Holds a track motor of a small crawler so that its pinion meshes with the gear on the drive axle. Datum: the axle's centre on a flat chassis ledge, X forward, Y up, Z outward.

- Motor: 36 mm across, on the inner side, axis at X 36, Y 27. Its boss is 22 mm across and 2.5 mm high. Four M3 threads lie on a 28 mm circle, at 45 degrees to X.
- The aluminium ledge runs from X 17 to X −9, above the axle.
- The axle's 28 mm bearing must slide in and out past the fitted part.
- Chassis ribs come down to Y 41.
- The pinion's hub starts at Z 5.5.
- Tooth load: 368 N at Z 16, in both directions.
- The 45 mm between gear centres must survive removal and refitting.
- Yearly need: 120.

What matters here is the 45 mm centre distance; the rest is a flat bracket. The outline is cut by laser from 5 mm aluminium 6061-T6, 60 x 26.5 mm. The motor's 22.1 mm pilot and two 3 mm dowel holes are then finished in one set-up on the mill, since they place the motor.

Two M4 screws clamp the plate to the ledge through 4.5 mm holes, so the dowels locate and the screws only hold. At 5 mm the plate takes in the whole boss and stays 0.5 mm short of the pinion's hub.

An arc of 15 mm radius round the axle lets the 28 mm bearing pass. The top edge is at Y 40, 1 mm under the ribs. That leaves about 2 mm of metal above the pilot, and 1.25 mm between it and the motor's screw holes.

CAD program (OpenSCAD, mm):

```openscad
/* Motor plate. Here X runs rearward from the chassis's middle, not forward from the axle: the axle is at X 82.55, Y 0
and the motor at X 46.55, Y 27. Z = 0 is the ledge. */

$fn = 96;

BELT_PITCH = 12.7;
BELT_TEETH = 54;
WHEEL_TEETH = 28;
AXLE_Y = (BELT_TEETH - WHEEL_TEETH) * BELT_PITCH / 4;
MODULE = 1;
PINION_TEETH = 26;
GEAR_TEETH = 64;
GEAR_CENTRES = MODULE * (PINION_TEETH + GEAR_TEETH) / 2;
MOTOR_Z = 27;
MOTOR_Y = AXLE_Y - sqrt(pow(GEAR_CENTRES, 2) - pow(MOTOR_Z, 2));
MOTOR_PLATE_T = 5;
MOTOR_PLATE_X = [32, 92];
MOTOR_PLATE_Y = [13.5, 40];
MOTOR_PLATE_R = 3;
BEARING_6902_D = 28;

LEDGE_SCREWS = [[72, 21], [86, 34]];
LEDGE_DOWELS = [[72, 34], [86, 21]];

DRIVE_MOTOR_BOSS_D = 22;
DRIVE_MOTOR_PCD = 28;
DRIVE_MOTOR_POINTS = [for (angle = [45:90:315]) polar(DRIVE_MOTOR_PCD / 2, angle)];

MOTOR_PLATE_HOLES_D = 3.4;
MOTOR_PLATE_FIXING_D = 4.5;
MOTOR_PLATE_DOWELS_D = 3.02;

function polar(r, angle) = [r * cos(angle), r * sin(angle)];

module rounded_rectangle(x, y, r) {
    translate([x[0] + r, y[0] + r])
        offset(r = r)
            square([x[1] - x[0] - 2 * r, y[1] - y[0] - 2 * r]);
}

module holes(points, d) {
    for (p = points)
        translate(p) circle(d = d);
}

module plate() {
    linear_extrude(height = MOTOR_PLATE_T)
        difference() {
            rounded_rectangle(MOTOR_PLATE_X, MOTOR_PLATE_Y, MOTOR_PLATE_R);
            translate([MOTOR_Y, MOTOR_Z]) {
                circle(r = DRIVE_MOTOR_BOSS_D / 2 + 0.05);
                holes(DRIVE_MOTOR_POINTS, MOTOR_PLATE_HOLES_D);
            }
            // lets the axle's inner bearing pass
            translate([AXLE_Y, 0])
                circle(r = BEARING_6902_D / 2 + 1);
            holes(LEDGE_SCREWS, MOTOR_PLATE_FIXING_D);
            holes(LEDGE_DOWELS, MOTOR_PLATE_DOWELS_D);
        }
}

plate();
```
